- Left half of the bracket that carries a drone's tilting camera. Datum: tilt axis; x aft, y right, z up.
- Camera head: side at y -9.9, with a bearing hole 8.45 mm across in a 1.1 mm wall. It sweeps a radius of 12.4. Inside it, a fork that starts at y 5.2 holds the tilt motor's shaft.
- Tilt motor: 6 mm across, on the axis from y 5 to -16. From y -11.5 outward it has two flats, 5 apart. It reacts with up to 30 mN·m; its two wires leave at the outer end and must reach the middle behind the head.
- Right half: meets this one at y 0, with a 1.4 mm screw at x 18.3, z 1.3.
- Two soft mounts at x 25.8 and 31.6, y -9.8: waist 3.2 mm, flanges 4.6, 3 high in all, gripping a 1 mm plate centred at z 0.3.
- A cover, 13.6 across, seats at y -14.7. It snaps in by two hooks, above and below the axis, 3 wide and 1 thick; their barbs stand out 0.35 and catch 3.4 inboard of the seat.
- Behind x 18 the body leaves room to y -14.3, z 4.9 and x 34.7.
- 100,000 a year.

The bracket is split in the middle so that it can close round the head, and each half can then be moulded in ABS in a two-plate tool that opens along the tilt axis.

A round pod, 18.4 mm across, carries a hollow trunnion about 8.2 mm in diameter, which enters the head's hole and is its bearing. The motor lies inside the trunnion. Past y -11.5 the bore has flats 5.06 mm apart: they take the motor's torque, and their shoulder stops it moving outward. The head stops it the other way, so it needs no glue.

A hollow arm leads back past the head to the cross bar, which starts at x 13.2, outside the 12.4 mm sweep. A slot of 1.4 mm lets the wires through. At y 0 a spigot, 3.2 mm across and 1 mm long, surrounds the screw's pilot and locates the other half.

The ear behind has two slots open to the side, so the soft mounts push in. It is 1 mm thick where they grip and 2.8 mm inboard of them, for stiffness.

The part in build123d (millimetres):

```python
"""Yoke left."""

import functools
import math
from collections import namedtuple
from build123d import *

ADD, CUT, KEEP = Mode.ADD, Mode.SUBTRACT, Mode.INTERSECT
SIDES = (-1, 1)  # left, right
WALL, DRAFT, PLAY = 1.1, 1, 0.1
Screw = namedtuple("Screw", "d head high pilot clear sunk boss")
SMALL = Screw(1.4, 2.7, 1.16, 1.1, 1.6, 3, 3.2)
SEAT = 1
TILT_X, TILT_Z, TILT = -61, 13.6, 90  # the tilt axis's x and z from the drone's origin, from which YOKE_DAMPERS, Z_YOKE_DAMPER and EAR_END are counted too; its travel in degrees
POD_D = 18.4
POD_IN = 10.3
POD_OUT = 15
CAP_D = 13.6
YOKE_ARM, YOKE_BASE, YOKE_HALF = (3, 14, -5.2, 4.6), (13.2, 23, -4.1, 4.3), 13.6  # x from, x to, z from, z to
YOKE_STEP = (11.6, 0.6)  # in the arm's upper edge: where it starts, and its depth
YOKE_SCREWS = [(18.3, 1.3)]
TRUNNION_D, TRUNNION_IN, STOP_R, STOP_ANGLE, CABLE_SLOT, Z_LEAD = 8.2, {-1: 7.8, 1: 8.4}, 5.4, 20, 1.4, -1.5
DRIVE_D = 6
BELL_FLATS, BELL_STEP = 5, 11.5  # two flats on the motor's end take its torque; their shoulder lies this far left of the middle
SENSOR_W = 8
CAP_SEAT = 0.3
FENCE = (4, WALL, 1.5)  # three ribs that key the angle sensor, on the right half only: length, thickness and height
HOOK_WIDE = 3
HOOK_THICK = 1
HOOK_LONG = 3.4
HOOK_BARB = 0.35
HOOK_PLAY = 0.15
DAMPER_D, DAMPER_WAIST, DAMPER_HIGH, DAMPER_GRIP = 4.6, 3.2, 3, 1
YOKE_DAMPERS, Z_YOKE_DAMPER, EAR_END, EAR_SPAN = [(-35.2, 9.8), (-29.4, 9.8)], 12.4, -26.8, (5, 12.2)
EAR_THICK, EAR_RIB = 2.8, 7.3  # the ear is thick inboard of its dampers


def slope(degrees):
    return math.tan(math.radians(degrees))


def turned(point, degrees):
    c, s = math.cos(math.radians(degrees)), math.sin(math.radians(degrees))
    return (point[0] * c - point[1] * s, point[0] * s + point[1] * c, *point[2:])


def rect(x0, x1, y0, y1, r=0):
    return [(x0, y0, r), (x1, y0, r), (x1, y1, r), (x0, y1, r)]


def flipped(corners, side):
    return [(x, side * y, *r) for x, y, *r in corners]


def grown(corners, by):
    """The outline moved outward: by one distance, or by one for each edge."""
    n = len(corners)
    by = by if isinstance(by, list) else [by] * n
    points = [Vector(*c[:2]) for c in corners]
    hand = math.copysign(1, sum(a.cross(b).Z for a, b in zip(points, points[1:] + points[:1])))
    out = []
    for k, corner in enumerate(corners):
        a, b = (points[k] - points[k - 1]).normalized(), (points[(k + 1) % n] - points[k]).normalized()
        turn = a.cross(b).Z
        moved = points[k] + (a * by[k] - b * by[k - 1]) * (hand / turn)
        radius = corner[2] if len(corner) > 2 else 0
        out.append((moved.X, moved.Y, radius and max(radius + math.copysign(1, turn * hand) * (by[k] + by[k - 1]) / 2, 0.2)))
    return out


def outline(corners):
    """A sketch through corners (x, y) or (x, y, radius)."""
    points, ends = [Vector(*c[:2]) for c in corners], []
    for k, corner in enumerate(corners):
        p, radius = points[k], corner[2] if len(corner) > 2 else 0
        a, b = (points[k - 1] - p).normalized(), (points[(k + 1) % len(points)] - p).normalized()
        half = math.acos(a.dot(b)) / 2
        ends.append((p + a * (radius / math.tan(half)), p + (a + b).normalized() * (radius / math.sin(half) - radius), p + b * (radius / math.tan(half))))
    edges = []
    for (start, middle, end), following in zip(ends, ends[1:] + ends[:1]):
        if (end - start).length > 1e-6:
            edges.append(Edge.make_three_point_arc(start, middle, end))
        edges.append(Edge.make_line(end, following[0]))
    return Face(Wire(edges))


def tiers(levels, mode=ADD, on=Plane.XY):
    """Straight flanks from outline to outline; levels are (height, corners)."""
    return loft([on.offset(z) * outline(corners) for z, corners in levels], ruled=True, mode=mode)


def pad(corners, z0, z1, mode=ADD, draft=DRAFT, on=Plane.XY):
    """An outline extruded from z0 to z1, drawing in by its draft."""
    if not draft:
        return extrude(on.offset(z0) * outline(corners), abs(z1 - z0), dir=on.z_dir * (z1 - z0), mode=mode)
    return tiers([(z0, corners), (z1, grown(corners, -abs(z1 - z0) * slope(draft)))], mode, on)


def pegs(places, d, z0, z1, mode=ADD, draft=DRAFT, on=Plane.XY):
    """Round bosses or holes, d across at z0, drawing in toward z1."""
    high = abs(z1 - z0)
    seats = [Plane(on.from_local_coords((x, y, z0)), on.x_dir, on.z_dir * (z1 - z0)) for x, y in places]
    add([Solid.make_cone(d / 2, d / 2 - high * slope(draft), high, s) if draft else Solid.make_cylinder(d / 2, high, s) for s in seats], mode=mode)


def sector(r0, r1, a0, a1):
    """Corners of a ring's sector, for a cutter."""
    steps = [a0 + (a1 - a0) * k / 4 for k in range(5)]
    return [turned((r1, 0), a) for a in steps] + [turned((r0, 0), a) for a in reversed(steps)]


MIDDLE = [(0, 0)]


@functools.cache
def yoke_skin(wall=0):
    """The left yoke half's outer body or, with a wall, its room, which is open toward the middle."""
    box = lambda x0, x1, z0, z1: rect(x0 + wall, x1 - wall, z0 + wall, z1 - wall, 1.5 - wall)
    with BuildPart() as skin:
        pegs(MIDDLE, POD_D - 2 * wall, POD_IN - wall, POD_OUT - 1.25 * wall, on=Plane.XZ)
        chamfer(skin.edges().group_by(Axis.Y)[0], 0.8 - wall / 2)
        (x0, x1, low, top), (step, deep) = YOKE_ARM, YOKE_STEP
        arm = [(x0, low, 1.5), (x1, low, 1.5), (x1, top - deep, 0.6), (step + deep, top - deep, 0), (step, top, 0), (x0, top, 1.5)]
        pad(box(x0, x1, low, top - deep) if wall else arm, POD_IN - wall, POD_OUT - 1.25 * wall, on=Plane.XZ)
        if wall:
            pad(box(*YOKE_BASE), -wall, YOKE_HALF - wall, draft=DRAFT / 2, on=Plane.XZ)
        else:
            for end in (0, YOKE_HALF):
                pad(box(*YOKE_BASE), POD_IN, end, draft=DRAFT / 2, on=Plane.XZ)
    return skin.part


def damper_slots():
    """Open slots in the left yoke half's ear, and the recesses for the dampers' flanges."""
    middle, start = Z_YOKE_DAMPER + DAMPER_HIGH / 2 - TILT_Z, YOKE_DAMPERS[0][0] - DAMPER_D / 2 - PLAY
    with BuildPart() as slots:
        for way in SIDES:
            z0, z1 = sorted((middle + way * (DAMPER_GRIP / 2 + 0.02), middle + way * DAMPER_HIGH))
            pad(rect(start - TILT_X, EAR_END + 1 - TILT_X, z0, z1), EAR_RIB, POD_OUT, draft=-DRAFT / 2, on=Plane.XZ)
        with BuildSketch(Plane.XY.offset(Z_YOKE_DAMPER - TILT_Z)):
            with Locations([(x - TILT_X, -y - 5) for x, y in YOKE_DAMPERS]):
                SlotCenterToCenter(10, DAMPER_WAIST, rotation=90)
        extrude(amount=DAMPER_HIGH)
    return slots.part


def lead_ways():
    """The way of the tilt motor's wires from the left yoke half's arm through its cross bar."""
    with BuildPart() as ways:
        for x, deep in zip(YOKE_BASE, (YOKE_HALF - WALL - 0.2, 3)):
            pad(rect(x - 2, x + 2, Z_LEAD - CABLE_SLOT / 2, Z_LEAD + CABLE_SLOT / 2), deep, -1, draft=-DRAFT / 2, on=Plane.XZ)
    return ways.part


def yoke_half(side):
    """Pod, arm, half of the cross bar and the ear for two dampers, drawn as on the left."""
    z_ear, seat = Z_YOKE_DAMPER + (DAMPER_HIGH - EAR_THICK) / 2 - TILT_Z, POD_OUT - CAP_SEAT
    ear = rect(YOKE_BASE[1] - 0.6, EAR_END - TILT_X, z_ear, z_ear + EAR_THICK)
    with BuildPart() as yoke:
        add(yoke_skin())
        with BuildPart(mode=CUT):
            add(yoke_skin(WALL))
            pegs(YOKE_SCREWS, SMALL.boss + 0.8 if side < 0 else SMALL.sunk + 2.3, 0, POD_OUT, CUT, -DRAFT / 2, Plane.XZ)
            with BuildPart(mode=CUT):  # two ribs, behind which the cap's hooks catch
                pad(rect(-HOOK_WIDE / 2 - 0.7, HOOK_WIDE / 2 + 0.7, -POD_D / 2, POD_D / 2), seat - HOOK_LONG + HOOK_PLAY, POD_OUT, draft=-DRAFT, on=Plane.XZ)
                pegs(MIDDLE, CAP_D + 2 * PLAY, POD_IN, POD_OUT, CUT, 0, Plane.XZ)
        with BuildPart() as trunnion:
            pegs(MIDDLE, TRUNNION_D + 0.1, POD_OUT - 0.5, TRUNNION_IN[side], draft=DRAFT / 2, on=Plane.XZ)
            chamfer(trunnion.edges().group_by(Axis.Y)[-1], 0.3)
        for end in EAR_SPAN:
            pad(ear, POD_IN, end, draft=DRAFT / 2, on=Plane.XZ)
        add([damper_slots(), lead_ways()], mode=CUT)
        with BuildPart(mode=CUT):
            pegs(MIDDLE, DRIVE_D + 0.03, POD_OUT + 1, TRUNNION_IN[side] - 1, draft=-DRAFT / 2, on=Plane.XZ)
            for way in SIDES if side < 0 else ():  # flats that key the drive, and the shoulder that it stops on
                pad(flipped(rect(-DRIVE_D, DRIVE_D, BELL_FLATS / 2 + 0.03, DRIVE_D), way), BELL_STEP, POD_OUT + 1, CUT, -DRAFT / 4, Plane.XZ)
        pad(rect(0, TRUNNION_D / 2 + 1, -CABLE_SLOT / 2, CABLE_SLOT / 2), POD_OUT + 1, TRUNNION_IN[side] - 1, CUT, -DRAFT / 2, Plane.XZ)
        pegs(MIDDLE, CAP_D + 2 * PLAY, POD_OUT, seat, CUT, 0, Plane.XZ)  # the cap's seat, and the slots for its hooks
        with BuildSketch(Plane.XZ.offset(seat)):
            Circle(CAP_D / 2 + PLAY)
            Circle(CAP_D / 2 - HOOK_THICK - HOOK_BARB, mode=CUT)
            Rectangle(HOOK_WIDE + 2 * PLAY, POD_D, mode=KEEP)
        extrude(amount=-2 * WALL, mode=CUT)
        if side < 0:
            pegs(YOKE_SCREWS, SMALL.pilot, 0, 4.8, CUT, 0, Plane.XZ)
            pegs(YOKE_SCREWS, SMALL.boss, 0, -1, draft=0, on=Plane.XZ)
            pegs(YOKE_SCREWS, SMALL.pilot, 0, -1, CUT, 0, Plane.XZ)
        else:
            pegs(YOKE_SCREWS, SMALL.boss + 0.1, 0, 1, CUT, 0, Plane.XZ)
            pegs(YOKE_SCREWS, SMALL.clear, 0, 3, CUT, 0, Plane.XZ)
            pegs(YOKE_SCREWS, SMALL.sunk, 1 + SEAT, POD_OUT, CUT, -DRAFT / 2, Plane.XZ)
            pad(sector(TRUNNION_D / 2 - 0.5, STOP_R, TILT / 2 - STOP_ANGLE / 2, TILT / 2 + STOP_ANGLE / 2), POD_OUT - 0.5, TRUNNION_IN[side], draft=DRAFT / 2, on=Plane.XZ)
            long, thick, high = FENCE
            for angle in (90, 180, 270):
                rib = rect(SENSOR_W / 2 + 0.03, SENSOR_W / 2 + thick, -long / 2, long / 2)
                pad([turned(c, angle) for c in rib], seat, seat + high, on=Plane.XZ)
    return yoke.part


shape = yoke_half(-1)
hand = 1

with BuildPart() as piece:
    add(shape if hand > 0 else shape.mirror(Plane.XZ))

result = piece.part
```
